This lever turns a nut's vertical travel into rotation of the shaft that lifts a mower's cutting deck.

Take the shaft's axis as datum. The shaft is a steel hexagon, 10 mm across flats. The lifting screw stands upright 38 mm ahead of it. On the screw rides a slider, 20.6 mm wide, with a 6 mm trunnion on each side that reaches 14.8 mm from the middle. The trunnions push up on the lever with 108 N together, and with about five times that when the deck falls back after a bump. A bump can also lift the deck until the slider meets the chassis above it. If the whole mower of 12 kg then rests on its deck, the trunnions press down on the lever with some 310 N together.

The lever swings 16.7° up and down from level. When it is level, one corner of the hexagon points forward and 6.9° downward. The housing round it is 31 mm wide inside. It runs dry, among some dust. We build 5,000 mowers a year, with one lever in each.

As the lever swings, the trunnions move from 38 to 39.7 mm along it, so they need slots and not round eyes. The lever is a fork with two cheeks, 4 mm thick and 21.2 mm apart, that pass the slider with 0.3 mm on each side. The slots are 6.2 mm wide and open at the tip, so the slider can be pushed in.

It is moulded in PA6-GF30. The deck's weight presses on the upper side of the slot, so the upper prong is about 11 mm deep and the lower one under 4. The lower one is loaded only when the slider is up against the chassis. The mower without its deck weighs 89 N and acts on links that reach 138 mm forward: 89 × 138 / 39.7 makes 309 N, or 155 N a cheek. At 3.7 mm from the trunnion the lower prong is 4.4 mm deep, and bears some 47 MPa. Moist PA6-GF30 breaks at about 100, so the prong holds that weight, but not a jolt of more than twice as much. Where a cheek leaves the hub it is about 18 mm deep: 54 N × 30 mm on that section makes some 7 MPa, and 36 when the deck drops.

The hub is 30 mm long and 18.4 across. Its hexagon has 0.2 mm of play for assembly. The load takes that up by about 2°, so the bore is turned 4.9° and not 6.9°.

The part in FreeCAD (millimetres):

```python
"""Height lever."""

import math
import FreeCAD as App
import Part
from FreeCAD import Vector

CUT_LOW, CUT_HIGH = 20, 100
HINGE_X = 56
HINGE_Z = 118
LINK = 140
HEX = 10
HEX_PLAY, HEX_SLACK = 0.2, 2  # the bores are turned by the degrees of slack that the deck's weight takes up
DECK_PIN_Z = 42
TRUNNION = 6
KNOB_X = 40
HEIGHT_GEARS = (1.5, 36, 36)
SCREW_X = KNOB_X + HEIGHT_GEARS[0] * (HEIGHT_GEARS[1] + HEIGHT_GEARS[2]) / 2
LINK_LOW, LINK_HIGH = (math.degrees(math.asin((HINGE_Z - DECK_PIN_Z - h) / LINK)) for h in (CUT_LOW, CUT_HIGH))
LEVER_ANGLE = (LINK_LOW + LINK_HIGH) / 2


def tan(degrees):
    return math.tan(math.radians(degrees))


def polar(radius, degrees):
    return radius * math.cos(math.radians(degrees)), radius * math.sin(math.radians(degrees))


def hexagon(flats):
    return [polar(flats / math.sqrt(3), 60 * k) for k in range(6)]


def outline(points, y):
    """A closed wire through corners (x, z) or (x, z, radius)."""
    spots = [Vector(p[0], y, p[1]) for p in points]
    corners = []
    for k, spot in enumerate(spots):
        radius = points[k][2] if len(points[k]) > 2 else 0
        if radius:
            come = (spot - spots[k - 1]).normalize()
            go = (spots[(k + 1) % len(spots)] - spot).normalize()
            turn = come.getAngle(go)
            reach = radius * math.tan(turn / 2)
            inward = (go - come).normalize()
            corners.append((spot - come * reach, spot + inward * (radius * (1 / math.cos(turn / 2) - 1)), spot + go * reach))
        else:
            corners.append((spot,))
    edges = []
    for corner, following in zip(corners, corners[1:] + corners[:1]):
        if len(corner) > 1:
            edges.append(Part.Arc(*corner).toShape())
        if (corner[-1] - following[0]).Length > 1e-6:
            edges.append(Part.LineSegment(corner[-1], following[0]).toShape())
    return Part.Wire(edges)


def across(points, y0, y1):
    """An outline in x and z, drawn from y0 to y1."""
    return Part.Face(outline(points, y0)).extrude(Vector(0, y1 - y0, 0))


def slot(x0, x1, width):
    half = width / 2
    radius = half - 0.05
    return [(x0 - half, -half, radius), (x1 + half, -half, radius), (x1 + half, half, radius), (x0 - half, half, radius)]


def two_sided(x0, x1, y0, y1, depth):
    """A moulded block with its parting in the middle."""
    lean = depth / 2 * tan(1.2)
    wires = []
    for z, inset in ((-depth / 2, lean), (0, 0), (depth / 2, lean)):
        a, b = Vector(x0 + inset, y0 + inset, z), Vector(x1 - inset, y0 + inset, z)
        c, d = Vector(x1 - inset, y1 - inset, z), Vector(x0 + inset, y1 - inset, z)
        wires.append(Part.makePolygon([a, b, c, d, a]))
    return Part.makeLoft(wires, True, True)


def hex_bore(y0, y1, turn):
    bore = across([(*corner, 0.6) for corner in hexagon(HEX + HEX_PLAY)], y0, y1)
    return bore.rotated(Vector(0, 0, 0), Vector(0, 1, 0), turn)


LEVER_ARM = SCREW_X - HINGE_X
LEVER_TIP, PRONGS = LEVER_ARM + 7, (6.8, 14)  # how far the fork reaches under and over its slot: the upper prong carries the deck
LEVER = [(0, -8.6), (LEVER_TIP, -PRONGS[0], 2), (LEVER_TIP, 0), (LEVER_TIP - 0.3, PRONGS[1], 4), (LEVER_ARM - 8, PRONGS[1], 20), (0, 8.6)]
LEVER_SLOT = slot(LEVER_ARM - 0.5, LEVER_TIP + 9, TRUNNION + 0.2)

hub = Part.makeCylinder(18.4 / 2, 30, Vector(0, -15, 0), Vector(0, 1, 0))
arm = across(LEVER, -20, 20).cut(across(LEVER_SLOT, -20, 20))
arms = [arm.common(two_sided(-5, 50, y0, y1, 30)) for y0, y1 in ((10.6, 14.6), (-14.6, -10.6))]
lever = hub.multiFuse(arms).removeSplitter()
lever = lever.cut(hex_bore(-16, 16, LEVER_ANGLE - HEX_SLACK))

result = lever
Part.show(result)
```
